Test grips bolt to this part, which passes a rotary actuator's torque on to them. Distances run back from its front face.
- Shaft: steel, solid but for an M20x1.5 oil port in its front end, with a 1:30 taper, 75.1 mm at the face when the flange is home and growing rearward, usable to 85 mm back. A groove 13 mm back can feed oil at about 115 MPa between the two, for fitting and removal.
- Grips: either twelve M12 screws or twelve M16 bolts in 18 mm holes, on one 176 mm circle. The bolts' nuts go behind.
- A fixed cover lies 88 mm back.
- Torque reverses for weeks: 4,000 N m, peaks of 4,500. No slip or backlash. The face also takes 8.5 kN sideways and 40 kN along the shaft.
- Yearly need: twelve.

Reversing torque without play calls for a press fit, here on the shaft's taper. Driving the flange up 3 mm gives 0.1 mm of interference. Under the 105 mm hub that makes 210,000 × 0.1 / (2 × 76.8) × (1 − (76.8/105)²) = 64 MPa, and more under the disc. At an oily friction of 0.12 it holds about 6.8 kN m, against a 4.5 peak.

Fitting sets the material. With 115 MPa of oil inside, the hub's bore sees about 380 MPa of hoop stress, above the yield of plain C45, so it is 42CrMo4. It is turned, and taper and face are ground in one holding so that grips run true.

The disc is 208 × 22 mm. Holes and M12 threads alternate on the circle with 8 mm of steel between them. The slim hub leaves room for M16 nuts behind, and its back end stops 3 mm short of the fixed cover.

The model, in CadQuery:

```python
"""Flange, its axis along z, which runs forward: the front face is at z = 224. A taper press fit to DIN 7190, without backlash: 64 MPa under the hub and 115 under the disc.

Degreased and floated on with glycerine (friction 0.18), it holds 10 kN m; with oil (0.12) it would still hold 6.8, one and a half times the peak.
The drive-up spindle screws into the oil port in the shaft's end. The same pressure floats the flange off again, and pushes it forward with up to 39 kN:
the spindle's nut must hold it then, and be backed off slowly. That way neither loads the actuator's thrust bearings."""

import cadquery as cq

EDGE = 1  # chamfer on outer edges
LEAD = 0.5  # lead-in on pilots, seats and dowel holes
BREAK = 0.3  # on the mouths of holes that a hand meets
FLANGE_D, FLANGE_T, FLANGE_FACE, FLANGE_HUB_D, FLANGE_BACK, FLANGE_FILLET = 208, 22, 224, 105, 139, 4
FLANGE_CIRCLE, FLANGE_HOLES, FLANGE_HOLE_D = 176, 12, 18
SHAFT_D = 75
TAPER = 30
THREAD_D = 12  # M12, cut at its major diameter
DISC_BACK = FLANGE_FACE - FLANGE_T


def taper_r(z):
    """Radius of the flange's bore; the shaft is 0.1 larger on the diameter."""
    return (SHAFT_D + (FLANGE_FACE - z) / TAPER) / 2


# The turned shape
flange = (
    cq.Workplane("XZ")
    .moveTo(taper_r(FLANGE_FACE) + LEAD, FLANGE_FACE)
    .lineTo(FLANGE_D / 2 - EDGE, FLANGE_FACE)
    .lineTo(FLANGE_D / 2, FLANGE_FACE - EDGE)
    .lineTo(FLANGE_D / 2, DISC_BACK + EDGE)
    .lineTo(FLANGE_D / 2 - EDGE, DISC_BACK)
    .lineTo(FLANGE_HUB_D / 2 + FLANGE_FILLET, DISC_BACK)
    .tangentArcPoint((-FLANGE_FILLET, -FLANGE_FILLET))
    .lineTo(FLANGE_HUB_D / 2, FLANGE_BACK + EDGE)
    .lineTo(FLANGE_HUB_D / 2 - EDGE, FLANGE_BACK)
    .lineTo(taper_r(FLANGE_BACK) + EDGE, FLANGE_BACK)
    .lineTo(taper_r(FLANGE_BACK + EDGE), FLANGE_BACK + EDGE)
    .lineTo(taper_r(FLANGE_FACE - LEAD), FLANGE_FACE - LEAD)
    .close()
    .revolve(360, (0, 0), (0, 1))
)

# Bolt holes, and bolt threads between them
front = cq.Workplane("XY", origin=(0, 0, FLANGE_FACE))
flange = (
    flange.copyWorkplane(front)
    .polarArray(FLANGE_CIRCLE / 2, 0, 360, FLANGE_HOLES)
    .cskHole(FLANGE_HOLE_D, FLANGE_HOLE_D + 2 * BREAK, 90)
    .copyWorkplane(front)
    .polarArray(FLANGE_CIRCLE / 2, 180 / FLANGE_HOLES, 360, FLANGE_HOLES)
    .hole(THREAD_D)
)

# Mouths of both in the back of the disc
flange = (
    flange.edges("%CIRCLE")
    .filter(lambda e: abs(e.Center().z - DISC_BACK) < 0.01 and e.radius() < FLANGE_HOLE_D)
    .chamfer(BREAK)
)

result = flange
```
